This is the vacuum casing round the blade stack of a turbomolecular pump; 400 are needed a year. Heights are from its lower face, which six M8 screws on a 184 mm circle hold to a base with a 157.94 mm spigot, 6 mm high, and a 158 × 3 O-ring round it. Inside stand rings of 157.88 mm up to 106 mm and 153.88 mm up to 109 mm, then a spring of 153.5 mm that needs a seat at 112 mm. Rotor tips of 146 mm turn up to 115 mm. A bearing support 148.88 mm across rests at 121 mm and is welded in. An inlet flange with a 161 mm socket, 4 mm deep, and a 149 mm bore is welded on top, its socket floor at 136 mm. A G1/8 vent fitting with a 10 × 2 O-ring seats 100 mm from the axis, at 19 mm. A seizing rotor gives 1100 N m.

Two welds and a high-vacuum surface point to 304L. Since everything inside is round, I turn it from hollow bar, with the fits in one chucking.

The 158 mm bore guides the rings. It steps to 154 mm for the spring, then to 148 mm, which forms the spring's seat and leaves 1 mm round the rotor. At 121 mm it opens to 149 mm, giving the bearing support a ledge.

The body's wall is 4 mm, and 3.4 mm at its thinnest beside the spring. Atmosphere stresses that by only 0.1 × 80/3.4 = 2.4 MPa. The foot is 202 mm across and 30 mm high, so it holds both the screws and the 10 mm deep vent thread. Spread over six screws, 1100 N m is 2.0 kN at each.

The O-ring recess is 2.3 mm deep, for 23% squeeze. A groove 8 mm wide and 1 mm deep leads vent air round the rings.

The model, in FreeCAD:

```python
"""Housing."""

import FreeCAD as App
import Part
from FreeCAD import Vector

WIDE_PLAY = 0.12
EDGE = 0.5
BASE_D, BASE_Z, BASE_H = 202, 45, 45
FOOT_H, BODY_D, BODY_H, NECK_D, NECK_STEP, HOUSING_H = 30, 166, 108, 161, 3, 136
INLET_D = 149
THROAT_D = 148
BOLT_CIRCLE, BOLTS = 184, 6
STACK_D = 158
CASE_GLAND_D = 166.5
CASE_GLAND = 2.3
PORT_GLAND_W = 2.75
PORT_GLAND = 1.5
HOUSING_Z = BASE_Z + BASE_H
REAR = 90
VENT_H = 19
SPOT_R = 100
VENT_SPOT_D = 21
VENT_THREAD = 9.73
VENT_HOLE_L = 10
VENT_BORE = 4.2
VENT_GROOVE_D = 160
VENT_GROOVE_W = 8
INLET_HEIGHT = 9
ROTOR_Z = 205
GAP = 1
STATOR_D = 154
SPACER_STEP = 2
TOP_RING_H = 4
WAVE_H = 3
SPIDER_Z = 211
CLEAR = {3: 3.4, 4: 4.5, 5: 5.3, 6: 6.6, 8: 9}  # clearance holes for screws
ORIGIN = Vector(0, 0, 0)
AXIS = Vector(0, 0, 1)


def section(*corners):
    """Half section of a round piece from corners (diameter, height); a third number is a chamfer."""
    points = []
    for i, (d, z, *size) in enumerate(corners):
        corner = Vector(d / 2, 0, z)
        if size:
            for neighbour in (corners[i - 1], corners[(i + 1) % len(corners)]):
                along = Vector(neighbour[0] / 2, 0, neighbour[1]) - corner
                along.normalize()
                points.append(corner + along * size[0])
        else:
            points.append(corner)
    return Part.Face(Part.makePolygon(points + points[:1]))


def band(outside, bore, low, high):
    """Half section of a plain ring."""
    return section((bore, low), (outside, low), (outside, high), (bore, high))


def radial(angle, r, z):
    """A place on the side of the pump, its z axis pointing outward."""
    outward = App.Rotation(Vector(0, 1, 0), Vector(0, 0, 1), Vector(1, 0, 0))
    return App.Placement(ORIGIN, App.Rotation(AXIS, angle)) * App.Placement(Vector(r, 0, z), outward)


ledge = SPIDER_Z - HOUSING_Z
stack = ROTOR_Z - INLET_HEIGHT - GAP + TOP_RING_H - HOUSING_Z
shoulder, step = stack + WAVE_H, stack - SPACER_STEP / 2
housing = section(
    (CASE_GLAND_D, 0), (BASE_D, 0, EDGE), (BASE_D, FOOT_H, EDGE), (BODY_D, FOOT_H), (BODY_D, BODY_H),
    (NECK_D - WIDE_PLAY, BODY_H + NECK_STEP), (NECK_D - WIDE_PLAY, HOUSING_H, EDGE), (INLET_D, HOUSING_H), (INLET_D, ledge),
    (THROAT_D, ledge), (THROAT_D, shoulder), (STATOR_D, shoulder), (STATOR_D, step, EDGE), (STACK_D, step),
    (STACK_D, CASE_GLAND, EDGE), (CASE_GLAND_D, CASE_GLAND)).revolve(ORIGIN, AXIS, 360)
groove = band(VENT_GROOVE_D, STATOR_D, VENT_H - VENT_GROOVE_W / 2, VENT_H + VENT_GROOVE_W / 2)
housing = housing.cut(groove.revolve(ORIGIN, AXIS, 360))

bolt_hole = Part.makeCylinder(CLEAR[8] / 2, FOOT_H + 2, Vector(BOLT_CIRCLE / 2, 0, -1))
for i in range(BOLTS):
    housing = housing.cut(bolt_hole.rotated(ORIGIN, AXIS, i * 360 / BOLTS))

vent = [Part.makeCylinder(VENT_SPOT_D / 2, FOOT_H)]
for radius, depth in (
        (VENT_THREAD / 2 + PORT_GLAND_W, PORT_GLAND),
        (VENT_THREAD / 2, VENT_HOLE_L),
        (VENT_BORE / 2, FOOT_H)):
    vent.append(Part.makeCylinder(radius, depth, Vector(0, 0, -depth)))
place = radial(REAR, SPOT_R, VENT_H)
for tool in vent:
    housing = housing.cut(tool.transformed(place.toMatrix()))

result = housing
Part.show(result)
```
